- Carries a cable clamp over the end of a robot's elbow motor, where nine cables leave a moving loop.
- Datum: the motor's axis, y outward along it; x is the direction in which the cables run.
- The housing has a flat face at y = 185, free from x = 185 to 280.
- The motor is eight-sided, 190 mm across its corners, up to y = 221, then 120 mm round up to y = 271.
- The clamp's foot is 84 mm across the cables and 44 mm along them. It must stand at x = 22 with its underside at y = 284.8, and takes two M6 screws, 70 mm apart across the cables. The middle of the cables lies 36.5 mm above that underside.
- Load: 200 N in any direction, from the loop or from a fitter's hand.
- Painted surroundings, oil and spatter; 200 a year.

The clamp must hang over the motor, but the only flat face lies 100 mm lower and to one side. A strip with two bends joins them: a heel on the housing, a riser at x = 185, and a tongue back over the axis. It needs no weld.

The tongue's lower face is at y = 280, which clears the motor's cap by 9 mm. The strip is 90 mm wide, to hold the clamp's 84 mm foot.

S235 steel 4.76 mm thick settles the strength. A 200 N pull on the cables acts up to √(200² + 134²) = 241 mm from the first M8 screw, where the hole leaves 81 mm of width: 48,200/(81 × 4.76²/6) = 158 MPa, against 235. The same thickness gives the M6 threads almost five turns, so no nuts are needed over the motor.

The inner bend radius is 5 mm, about the plate's thickness. The blank is laser-cut, bent, tapped, tumbled and painted.

The part in CadQuery (millimetres):

```python
"""Harness bracket."""

import cadquery as cq

CLEARANCE = {3: 3.4, 4: 4.5, 5: 5.5, 6: 6.6, 8: 9, 10: 11, 12: 13.5, 16: 17.5, 20: 22}
PLATE = 4.76

ELBOW_FAR = 185
GUIDE_X, GUIDE_Y, GUIDE_WIDTH, GUIDE_BEND = (-10, 185, 275), 280, 90, 5  # tip, riser and heel
GUIDE_HOLDER = 22
GUIDE_SCREWS = [(222, 0), (257, 0)]
ELBOW_HOLDER_SCREWS = [(GUIDE_HOLDER, -35), (GUIDE_HOLDER, 35)]

tip, riser, heel = GUIDE_X
bracket = (
    cq.Workplane("XY")
    .polyline([
        (heel, ELBOW_FAR),
        (heel, ELBOW_FAR + PLATE),
        (riser + PLATE, ELBOW_FAR + PLATE),
        (riser + PLATE, GUIDE_Y + PLATE),
        (tip, GUIDE_Y + PLATE),
        (tip, GUIDE_Y),
        (riser, GUIDE_Y),
        (riser, ELBOW_FAR),
    ])
    .close()
    .extrude(GUIDE_WIDTH / 2, both=True)
)
for corner, radius in (
    ((riser + PLATE, ELBOW_FAR + PLATE), GUIDE_BEND),
    ((riser, GUIDE_Y), GUIDE_BEND),
    ((riser, ELBOW_FAR), GUIDE_BEND + PLATE),
    ((riser + PLATE, GUIDE_Y + PLATE), GUIDE_BEND + PLATE),
):
    bracket = bracket.edges("|Z").edges(cq.selectors.NearestToPointSelector((*corner, 0))).fillet(radius)

bracket = (
    bracket
    .copyWorkplane(cq.Workplane("XZ", origin=(0, ELBOW_FAR, 0)))
    .pushPoints(GUIDE_SCREWS)
    .hole(CLEARANCE[8], PLATE)
    .copyWorkplane(cq.Workplane("XZ", origin=(0, GUIDE_Y, 0)))
    .pushPoints(ELBOW_HOLDER_SCREWS)
    .hole(6, PLATE)
)

result = bracket
```
